To count motor turns, a brittle ferrite ring, 14 mm outside, 8 mm bore and 3 mm wide, has to be held on the rear shaft of a small motor. The shaft is 2.3 mm across; taking its end as datum, the face of the sensor board lies 4.6 mm toward the motor, and the ring must run 1.6 mm from that face. Beyond the shaft's end there is 7 mm of room. The motor turns at up to 9,750 rpm, and its small bearings must not take any pressing force during fitting. The yearly number is 6,000.

A press fit would push on the motor's bearings or crack the ferrite, so both joints are glued slip fits, and stops set the positions instead of a gauge.

The ring has to fill the last 3 mm of the shaft. The hub is therefore a cup 3 mm deep whose floor rests on the shaft's end. A 9 mm flange level with that floor stops the ring, so the 1.6 mm gap follows from the parts.

The bore is 2.35 mm and the seat 7.95 mm, 0.05 mm over the shaft and under the ring's bore, for the glue. A 1 mm vent in the 1 mm floor lets air out as the cup goes on; without it, trapped air would push the hub back off its stop.

Brass is non-magnetic and cuts cleanly. Seat, flange, bore and floor are turned in one holding, so the ring runs true.

The part in OpenSCAD (millimetres):

```openscad
// Magnet hub. A cup whose floor, on z = 0, rests on the motor shaft's end; the vent lets the air out.

$fn = 96;

LEAD_IN = 0.3;
MAGNET = [8, 14, 3];

// a glued slip fit that stops on the shaft's end
HUB_D = 7.95;
HUB_BORE = 2.35;
HUB_FLANGE = 9;
HUB_FLOOR = 1;
HUB_VENT = 1;

seat = HUB_D / 2;
flange = HUB_FLANGE / 2;
bore = HUB_BORE / 2;
vent = HUB_VENT / 2;

// The outside from the open end to the back, as [radius, height]; the ring stops on the flange.
magnet_hub_profile = [
    [seat - LEAD_IN, MAGNET[2]],
    [seat, MAGNET[2] - LEAD_IN],
    [seat, 0],
    [flange, 0],
    [flange, -HUB_FLOOR]
];

module hub() {
    rotate_extrude()
        polygon(concat(magnet_hub_profile, [
            [vent, -HUB_FLOOR],
            [vent, 0],
            [bore, 0],
            [bore, MAGNET[2] - LEAD_IN],
            [bore + LEAD_IN, MAGNET[2]]
        ]));
}

hub();
```
